Every gripper a rental customer bolts on goes to this flange, under a palletizing robot's last reducer. Heights are in mm down from the floor of the recess in the reducer's output.
- Reducer output: recess Ø124, 4 deep; nine M8 threads on a Ø100 circle, in threes 18° apart about 60°, 180° and 300°. The joint must hold grease.
- Gripper: face at 57, to ISO 9409-1-125-6-M10: six M10 on Ø125, one Ø10 dowel hole, recess Ø80 H7, rim Ø160 h8.
- Load: 180 kg, and 1,500 N m of peak torque about the axis.
- Zero: a Ø8 pin comes in radially at height 12 and 90°, through a plate 100 from the axis.
- The reducer's grease is drained here by an M10×1 plug, from under a planet gear at radius 31.5, 240°.
- Grippers are changed often. 300 a year.

Threads and dowel hole wear with every gripper change, so this is steel and not aluminium: C45, turned from bar and blackened.

The nine reducer screws must go in from the gripper's side. Their counterbores are 23 mm deep, so the heads lie well under the tool face. On the Ø100 circle they fit between the Ø80 recess, with 3 mm of wall, and the M10 threads. At about 28 kN each and a friction of 0.15, they hold 9 × 28 × 0.15 × 0.05 = 1.9 kN m, against the 1.5 kN m peak.

The spigot seats on its end. Its shoulder stands 0.3 mm off the reducer's rim and carries an O-ring, so the seal never takes the clamping force. The nine screws stand inside this ring, and grease could creep out through their holes, so each takes sealant under its head as well as on its thread.

A collar of Ø194 brings the zero hole to within 3 mm of the plate. It also gives room for the drain, which is drilled in from the side to meet an 8 mm hole under the planet.

The part in build123d (millimetres):

```python
"""Tool flange, drawn upside down: z = 0 is the spigot's end, on the floor of the reducer's recess, and z grows down toward the gripper."""

import math
from typing import NamedTuple
from build123d import *

X, Y, Z = Vector(1, 0, 0), Vector(0, 1, 0), Vector(0, 0, 1)
MOUTH_BREAK = 0.4
DRILLED = 20  # wider holes are bored
WIDE_PLAY = 0.15
PITCH = {3: 0.5, 4: 0.7, 5: 0.8, 6: 1, 8: 1.25, 10: 1.5, 12: 1.75, 16: 2, 20: 2.5, 24: 3}
TAP_DRILL = {3: 2.5, 4: 3.3, 5: 4.2, 6: 5, 8: 6.8, 10: 8.5, 12: 10.2, 16: 14, 20: 17.5, 24: 21}
CLEARANCE = {3: 3.4, 4: 4.5, 5: 5.5, 6: 6.6, 8: 9, 10: 11, 12: 13.5, 16: 17.5, 20: 22}
COUNTERBORE = {5: 9.5, 6: 11, 8: 14, 10: 18, 12: 20, 16: 26, 20: 40}


class Holes(NamedTuple):
    """Like holes, from their mouths along one way."""
    points: list
    along: Vector
    d: float
    depth: float
    tap: int = 0
    thread: float = 0
    pitch: float = 0
    recess: tuple = (0, 0)  # counterbore: across, deep
    countersink: float = 0
    reamed: bool = False
    broken: float = 0  # chamfer at the mouth
    countersunk: float = 0  # chamfer in the floor of the counterbore


class Groove(NamedTuple):
    """The groove of an O-ring in a flat face."""
    at: tuple
    along: Vector  # into the metal
    bore: float
    cord: float


class Turned(NamedTuple):
    """A stepped round piece from z = start: each step is (diameter, z of its end); a bore of 0 is solid."""
    start: float
    outside: list
    inside: list = ()
    grooves: tuple = ()  # (root diameter, z from, z to)


class Reducer(NamedTuple):
    """Along z from the face of the case that seats on its housing."""
    flange_d: float
    spigot_d: float
    circle: float
    screws: int
    screw: int
    spigot: float
    flange: float
    body: float
    out: float
    rim: float
    carrier_d: float
    recess_d: float
    bore: float
    module: float
    sun: int
    planet: int
    pins: int
    width: float
    crank_d: float
    bolt: int
    cluster: tuple  # (radius, angle) of the output screws between two planets
    cord: float

    @property
    def seat_d(self):
        return self.spigot_d + WIDE_PLAY

    @property
    def ring_d(self):
        return self.recess_d + 3

    @property
    def crank_radius(self):
        return self.module * (self.sun + self.planet) / 2

    @property
    def ratio(self):
        return 1 + self.pins * self.planet / self.sun


def polar(radius, angle):
    return radius * math.cos(math.radians(angle)), radius * math.sin(math.radians(angle))


def ring(count, circle, first=0):
    return [polar(circle / 2, first + 360 * k / count) for k in range(count)]


def on_z(points, z, centre=(0, 0)):
    return [(centre[0] + u, centre[1] + v, z) for u, v in points]


def clear(points, along, screw, depth, sunk=0):
    return Holes(points, along, CLEARANCE[screw], depth, recess=(COUNTERBORE[screw], sunk) if sunk else (0, 0))


def tapped(points, along, screw, thread, depth=0, pitch=0):
    return Holes(points, along, screw - pitch if pitch else TAP_DRILL[screw], depth or thread + 3 * PITCH[screw], screw, thread, pitch or PITCH[screw])


def broken(holes):
    return holes._replace(broken=MOUTH_BREAK)


def plug_hole(points, along, depth):
    return tapped(points, along, 10, 12, depth, pitch=1)


def zero_hole(at, along, depth):
    """Each axis has two of these, which a pin joins when the axis stands at its zero."""
    return Holes([at], along, ZERO_PIN, depth, reamed=True)


def facing(at, way, x=None):
    """A place whose z points along way."""
    return Plane(at, x_dir=x or (Y if abs(way.X) > 0.9 else X), z_dir=way).location


def output_groove(reducer, face, along):
    """The groove in the shoulder of an output spigot whose end lies at face; its depth counts from the carrier's rim."""
    return Groove(tuple(Vector(face) + along * reducer.rim), along, reducer.ring_d, OUTPUT_CORD)


def output_screws(reducer):
    return [polar(r, a + middle) for middle in (60, 180, 300) for r, a in reducer.cluster]


FLANGE_RV = Reducer(189, 160, 175, 16, 8, 40, 16, 22, 25, 4, 136, 124, 38, 1, 24, 39, 40, 10, 14, 8, ((50, -18), (50, 0), (50, 18)), 2.5)
CRANK_ANGLES = (0, 120, 240)
RING_WIDTH, RING_DEPTH = 1.24, 0.78  # of O-ring grooves, in cords
OUTPUT_CORD, OUTPUT_GAP = 2.5, 0.3  # an output spigot seats on its end; its shoulder stands off the carrier's rim and holds an O-ring
ZERO_PIN = 8
FLANGE_SEAT_Z = -86
FLANGE_ZERO_Z = -123
TOOL_THICK, TOOL_PILOT, TOOL_RIM, TOOL_CIRCLE, TOOL_COLLAR_D = 57, 80, 160, 125, 194
TOOL_FLANGE = Turned(0, [(FLANGE_RV.recess_d - WIDE_PLAY, FLANGE_RV.rim + OUTPUT_GAP), (TOOL_COLLAR_D, 24), (148, 35), (168, TOOL_THICK - 8), (TOOL_RIM - 0.03, TOOL_THICK)],
                     [(0, TOOL_THICK - 8), (TOOL_PILOT, TOOL_THICK)])
TOOL_GROOVE = output_groove(FLANGE_RV, (0, 0, 0), Z)
TOOL_SUMP, TOOL_DRAIN_Z = (FLANGE_RV.crank_radius, CRANK_ANGLES[2]), 14  # under a planet's pocket
TOOL_SIDE_HOLES = {
    "drain": plug_hole([(*polar(TOOL_COLLAR_D / 2, TOOL_SUMP[1]), TOOL_DRAIN_Z)], -Vector(*polar(1, TOOL_SUMP[1])), TOOL_COLLAR_D / 2 - TOOL_SUMP[0] + 5),
    "sump": Holes([(*polar(*TOOL_SUMP), 0)], Z, 8, TOOL_DRAIN_Z - 1),
    "zero": zero_hole((0, TOOL_COLLAR_D / 2, FLANGE_SEAT_Z - FLANGE_RV.out - FLANGE_ZERO_Z), -Y, 14),
}
TOOL_HOLES = {
    "carrier": broken(clear(on_z(output_screws(FLANGE_RV), TOOL_THICK), -Z, 8, TOOL_THICK, 23)),
    "tool": broken(tapped(on_z(ring(6, TOOL_CIRCLE, 30), TOOL_THICK), -Z, 10, 16)),
    "dowel": broken(Holes(on_z(ring(1, TOOL_CIRCLE), TOOL_THICK), -Z, 10, 12, reamed=True)),
}


def spun(points, rounds=None):
    """A solid of revolution about z through (radius, z); rounds gives radii for the corners by their number."""
    face = Face(Wire.make_polygon([(r, 0, z) for r, z in points]))
    for k, radius in (rounds or {}).items():
        face = face.fillet_2d(radius, [face.vertices().sort_by_distance((points[k][0], 0, points[k][1]))[0]])
    return Solid.revolve(face, 360, Axis.Z)


def hole_cutter(holes):
    points = [(holes.d / 2, holes.depth), (0, holes.depth), (0, -1)]
    mouth = lambda r: [(r + holes.broken + 1, -1), (r, holes.broken)] if holes.broken else [(r, -1)]
    if holes.tap:
        ends = [(holes.tap / 2, holes.thread), (holes.d / 2, holes.thread)] if holes.thread < holes.depth else []
        points[0] = points[0] if ends else (holes.tap / 2, holes.depth)
        return spun([*points, *mouth(holes.tap / 2), *ends])
    if holes.recess[0]:
        r, deep = holes.recess[0] / 2, holes.recess[1]
        floor = [(holes.d / 2 + holes.countersunk, deep), (holes.d / 2, deep + holes.countersunk)] if holes.countersunk else [(holes.d / 2, deep)]
        return spun([*points, *mouth(r), (r, deep), *floor])
    if holes.countersink:
        return spun([*points, (holes.countersink / 2 + 1, -1), (holes.d / 2, (holes.countersink - holes.d) / 2)])
    return spun([*points, *mouth(holes.d / 2)])


def drill(*patterns):
    cutters = [(hole_cutter(holes), holes) for holes in patterns]
    add([cutter.moved(facing(p, holes.along)) for cutter, holes in cutters for p in holes.points], mode=Mode.SUBTRACT)


def sink(groove):
    inner, outer, deep = groove.bore / 2, groove.bore / 2 + RING_WIDTH * groove.cord, RING_DEPTH * groove.cord
    add(spun([(inner, 0), (inner, deep), (outer, deep), (outer, 0)]).moved(facing(groove.at, groove.along)), mode=Mode.SUBTRACT)


def contour(steps, start, sign, chamfer=0.5):
    """(radius, z) along the steps, with each outer corner chamfered; sign is 1 outside and -1 in a bore. Drilled bores stay sharp."""
    points, small = [], DRILLED if sign < 0 else 0
    for k, (d, end) in enumerate(steps):
        before, after = (steps[j][0] if 0 <= j < len(steps) else -sign * math.inf for j in (k - 1, k + 1))
        r, broken = d / 2, d / 2 - sign * chamfer
        points += [(broken, start), (r, start + chamfer)] if d > small and sign * (d - before) > 2 * chamfer else [(r, start)]
        points += [(r, end - chamfer), (broken, end)] if d > small and sign * (d - after) > 2 * chamfer else [(r, end)]
        start = end
    return points


def turn(piece):
    """Revolves a stepped piece and sinks its grooves."""
    outside = contour(piece.outside, piece.start, 1)
    inside = contour(piece.inside or [(0, piece.outside[-1][1])], piece.start, -1)
    with BuildSketch(Plane.XZ) as section:
        Polygon(*outside, *inside[::-1], align=None)
        for root, low, high in piece.grooves:
            with Locations((root / 2, low)):
                Rectangle(6, high - low, align=Align.MIN, mode=Mode.SUBTRACT)
    revolve(section.sketch, Axis.Z)


with BuildPart() as flange:
    turn(TOOL_FLANGE)
    sink(TOOL_GROOVE)
    drill(*TOOL_HOLES.values(), *TOOL_SIDE_HOLES.values())

result = flange.part
```
